- Lid over three spur gears in the tilting part of a robot's wrist. Datum: the swing axis on the joint face; x runs towards the tool; sizes in mm.
- The gears stand at x = 0, 45 and 90, in linked rooms of 51 diameter. Their tops lie 3 below the joint.
- The joint face is a disc of about 110 diameter round the datum, joined to a tongue 62 wide with a rounded end at x = 121.
- M4 threads, 10 deep, at (-22, ±30) and (67.5, ±24).
- Must keep grease in and splashes out, and let the gears be refilled and drained without opening.
- Carries no load, but meets knocks from steel bars.
- Outside, it should continue the wrist's ball.
- 400 per year.

Because the gears end below the joint, the underside can be one flat milled face. That seals with a film of sealant and needs no gasket groove.

A domed disc with a long tongue suits sand casting in A356, without a core. The disc part rises 16 mm and rounds off the ball, and it is left solid, which also stands up to knocks. The tongue is only 5 mm thick, since it just covers two gears.

Four 4.5 mm holes match the threads. Each is spot-faced 4 mm above the joint, so all four screws have the same length although the top curves.

Two M6 grease ports go through on the centre line, at x = 22.5 and 67.5, each between two gears. One fills and the other drains. At the second, a small boss raises the thin tongue to 8 mm, to give the thread enough length.

The model, in CadQuery:

```python
"""Gear cap. The origin is on the swing axis, 66 below the joint face, which lies at z = 66."""

import cadquery as cq

CLEAR = {3: 3.4, 4: 4.5, 5: 5.5, 6: 6.6, 8: 9, 10: 11, 12: 13.5, 16: 17.5, 20: 22}

TRAIN_MODULE = 1.5
TRAIN_TEETH = 30
TRAIN_STEP = TRAIN_MODULE * TRAIN_TEETH
BALL_R, BALL_Z = 68, (-97, 82)
BALL_ROWS = [(42, BALL_Z[0]), (55, -93), (62, -83), (66, -62), (67.5, -34), (BALL_R, 0), (66, 34), (60, 59), (48, 74), (28, BALL_Z[1])]  # radius, z
CHEEK_Z = (40, 66)
COLUMN_X = 2 * TRAIN_STEP
BILL_R = 31
CAP_SCREWS = [(x, s * y) for x, y in ((-22, 30), (1.5 * TRAIN_STEP, 24)) for s in (1, -1)]
CAP_PORTS = [(TRAIN_STEP / 2, 0), (1.5 * TRAIN_STEP, 0)]
CAP_SEAT = 4


def outline(a, b, r, level):
    """A rectangle with rounded corners, at a height."""
    return cq.Sketch().rect(a, b).vertices().fillet(r).moved(cq.Location(cq.Vector(0, 0, level)))


# The wrist's ball
ball = (
    cq.Workplane("XZ")
    .spline(BALL_ROWS)
    .lineTo(0, BALL_Z[1])
    .lineTo(0, BALL_Z[0])
    .close()
    .revolve(360, (0, 0, 0), (0, 1, 0))
)

# The boss of the outer port
boss = (
    cq.Workplane("XZ", origin=(1.5 * TRAIN_STEP, 0, CHEEK_Z[1] + 8))
    .polyline([(0, 0), (6, 0), (9, -5), (0, -5)])
    .close()
    .revolve(360, (0, 0, 0), (0, 1, 0))
)

# The bill, a prism with draft: (level, inset)
levels = [(CHEEK_Z[1] - 2, 0), (CHEEK_Z[1] + 2, 0.2), (CHEEK_Z[1] + CAP_SEAT + 1, 2.5)]
bill = (
    cq.Workplane("XY", origin=((COLUMN_X + BILL_R) / 2, 0, 0))
    .placeSketch(*[outline(COLUMN_X + BILL_R - 2 * d, 2 * BILL_R - 2 * d, BILL_R - 4, level) for level, d in levels])
    .loft(ruled=True)
)

# Only what stands above the joint face is kept
above = cq.Workplane("XY", origin=(0, 0, CHEEK_Z[1])).rect(400, 400).extrude(40)
cap = ball.union(boss).union(bill).intersect(above)

# Screw holes with their seats, and the threads of the ports at their major diameter
result = (
    cap.copyWorkplane(cq.Workplane("XY", origin=(0, 0, BALL_Z[1])))
    .pushPoints(CAP_SCREWS)
    .cboreHole(CLEAR[4], 9, BALL_Z[1] - CHEEK_Z[1] - CAP_SEAT)
    .pushPoints(CAP_PORTS)
    .hole(6)
)
```
